The floor of a laundry hamper is carried from back to front by four of these members, 200,000 a year.

Datum: the floor's pivot axis. The floor's border, 4 mm wire, has its rear run on that axis and its front run 283 mm ahead. The member is resistance welded on top of both, with 0.2 mm of setdown, and 2.5 mm wires cross beneath it. Its front end must rest on a separate 4 mm rail, centred 290 mm ahead of the axis, whose crown is 1.8 mm above the axis. That rail can move forward by about 2 mm through play in the catch and hinges.

The laundry weighs 12 kg: count on 30 N spread over each member, and more if it is heaped to one side. It is damp.

Bending over the 290 mm span settles the gauge. With 30 N spread, the moment is 30 x 290 / 8 = 1,090 N mm. Wire of 4 mm sees 173 MPa, against a yield of about 280; 3 mm wire would see 410. A load heaped at one side may use up the reserve, so the first floor needs a load test.

At 4 mm, welded down by 0.2, the wire's underside is 1.8 mm above the pivot axis, exactly at the rail's crown. A straight wire therefore lands on the rail without a bend.

The front end runs 4.5 mm past the crown, so that the bearer stays on the rail when the rail moves 2 mm. The rear end runs 2 mm past the border's centre for its weld.

It is C10C wire, straightened from the coil and cut to 296.5 mm. Bare, it would rust under damp laundry, so the floor is powder coated after it is welded.

The part in CadQuery (millimetres):

```python
"""Floor bearer. A cross wire of frame gauge, whose end lands on the front rail.

The origin is on the wire's centre line, over the centre of the front rail: 290 mm ahead of the floor's
pivot axis and 3.8 mm above it. +y points to the rear.
"""

import cadquery as cq

FRAME_D = 4
OVERHANG = 2  # of a grid wire's end, past the centre of the last wire that it crosses
DEPTH = 280  # between the front and rear uprights
RETURN = 20
LEAF_REACH = 10  # from the rear rail to the floor's pivot
PIVOT_Y = DEPTH + RETURN - LEAF_REACH
LANDING = 4.5  # of the bearers, past the crown of the front rail

# The XZ plane faces -y, so the wire is extruded backwards from its front end.
result = (
    cq.Workplane("XZ", origin=(0, -LANDING, 0))
    .circle(FRAME_D / 2)
    .extrude(-(LANDING + PIVOT_Y + OVERHANG))
)
```
